Background: this is the visible front of a toy snail's eye. It is pressed by hand onto a rear part, with the end loop of a wire stalk between them. Take the loop's centre as datum, forward positive.

What it must do:
- Form a ball of about 6 mm with the rear part, which is a cap of a 6.3 mm sphere centred on the loop and cut flat at -0.9.
- Take the rear part's 1.4 mm pin, which ends at 2.55, and its round pad, 3.7 mm across, which ends at -0.3.
- House the loop, 3.7 mm outside, of 0.5 mm wire, with its stem leaving straight to one side.
- Show a pupil.
- Hold without glue when a child presses it shut, and leave no wire end within reach.
- 200,000 a year are needed.

Holding the wire and gripping the pin both have to fit into about 4 mm of depth. From the seam, a round bed of 3.9 mm takes first the pad and then the loop, with its floor 0.05 mm in front of the wire. A throat 1 mm wide lets the stem out on one side. The wire's end stays shut in.

In front of the bed the pin's hole is 1.6 mm across, with four crush ribs that leave 1.2 mm. They grip the pin over about 1.5 mm, past the lead-in, and absorb moulding scatter, which a plain press hole this small would not. I estimate 28 N to close it, to be tried with children.

The hole opens into a recess 2.5 mm across, which is the pupil; the pin's tip shows in it. It needs no paint or extra piece.

The ball is widest 0.9 mm in front of the seam, so the two-plate mould parts there. The material is ABS.

The model, in build123d:

```python
"""Eye front."""

import functools
import math
from build123d import *

BOSS_DRAFT = 0.6
SHUT_OFF_DRAFT = 3
CRUSH = 0.2  # a pin is this much thicker than the room between its socket's ribs, which it crushes
RIB_CREST, RIB_ROOT, RIB_HEIGHT = 0.1, 0.4, 0.35
SLIP = 0.1  # a fixed piece in its seat
PLAY = 0.2  # running clearance on the diameter
THIN_PIN_D = 1.4
WIRE_D = 0.5
EYE_LOOP_R = 1.6
EYE_D, EYE_SEAM, PUPIL_D, PUPIL_FLOOR = 6.3, 0.9, 2.5, 3.15  # the seam lies behind the ball's centre; the floor is measured from the seam
EYE_BED_D, EYE_THROAT = 2 * (EYE_LOOP_R + SLIP) + WIRE_D, 1  # for the stalk's loop and stem
EYE_PAD_HEIGHT = EYE_SEAM - (WIRE_D + SLIP) / 2  # a round pad enters the bed and backs the loop


def peg(at, d, tip, root, draft=BOSS_DRAFT, mode=Mode.ADD):
    """A round boss or core along Z: d across at its tip, thicker toward its root."""
    plane = Plane((*at, tip), x_dir=(1, 0, 0), z_dir=(0, 0, root - tip))
    length = abs(root - tip)
    if draft:
        add(Solid.make_cone(d / 2, d / 2 + length * math.tan(math.radians(draft)), length, plane), mode=mode)
    else:
        add(Solid.make_cylinder(d / 2, length, plane), mode=mode)


def rib():
    """The section of a crush rib, with its crest at the origin and its root toward +X."""
    with BuildSketch() as section:
        Polygon((0, RIB_CREST / 2), (0, -RIB_CREST / 2), (RIB_HEIGHT, -RIB_ROOT / 2), (RIB_HEIGHT, RIB_ROOT / 2), align=None)
    return section.sketch


def ribs(d, count=4, start=45):
    """Crush ribs, as moulded, round a pin of diameter d."""
    with BuildSketch() as section:
        with PolarLocations((d - CRUSH) / 2 - 0.02, count, start):
            add(rib())
        Circle((d - CRUSH) / 2, mode=Mode.SUBTRACT)
    return section.sketch


def ribbed_socket(at, d, mouth, floor, count=4, play=PLAY):
    """A hole along Z that clears a pin of diameter d and grips it by crush ribs, which the lead-in ramps."""
    with BuildSketch(Plane.XY.offset(mouth)) as section:
        with Locations(at):
            Circle((d + play) / 2)
            add(ribs(d, count), mode=Mode.SUBTRACT)
    extrude(section.sketch, amount=floor - mouth, mode=Mode.SUBTRACT)
    peg(at, d - CRUSH - 0.1, mouth + math.copysign(0.5, floor - mouth), mouth, 35, Mode.SUBTRACT)


def eye_ball(keep):
    """The ball's front or back part; the seam is on Z = 0, and X runs up the stalk."""
    with BuildPart() as part:
        with Locations((0, 0, EYE_SEAM)):
            Sphere(EYE_D / 2, rotation=(0, 0, 45))
        split(bisect_by=Plane.XY, keep=keep)
    return part.part


@functools.cache
def make_eye_front():
    """A bed for the stalk's loop and stem, and a socket through to the pupil for the other half's pin."""
    bed = EYE_PAD_HEIGHT + WIRE_D + SLIP
    with BuildPart() as eye:
        add(eye_ball(Keep.TOP))
        with BuildSketch():
            Circle(EYE_BED_D / 2)
            Rectangle(EYE_D, EYE_THROAT, align=(Align.MAX, Align.CENTER))
        extrude(amount=bed, mode=Mode.SUBTRACT)
        ribbed_socket((0, 0), THIN_PIN_D, bed, PUPIL_FLOOR)
        peg((0, 0), PUPIL_D, PUPIL_FLOOR, EYE_D, SHUT_OFF_DRAFT, Mode.SUBTRACT)
    return eye.part


result = make_eye_front()
```
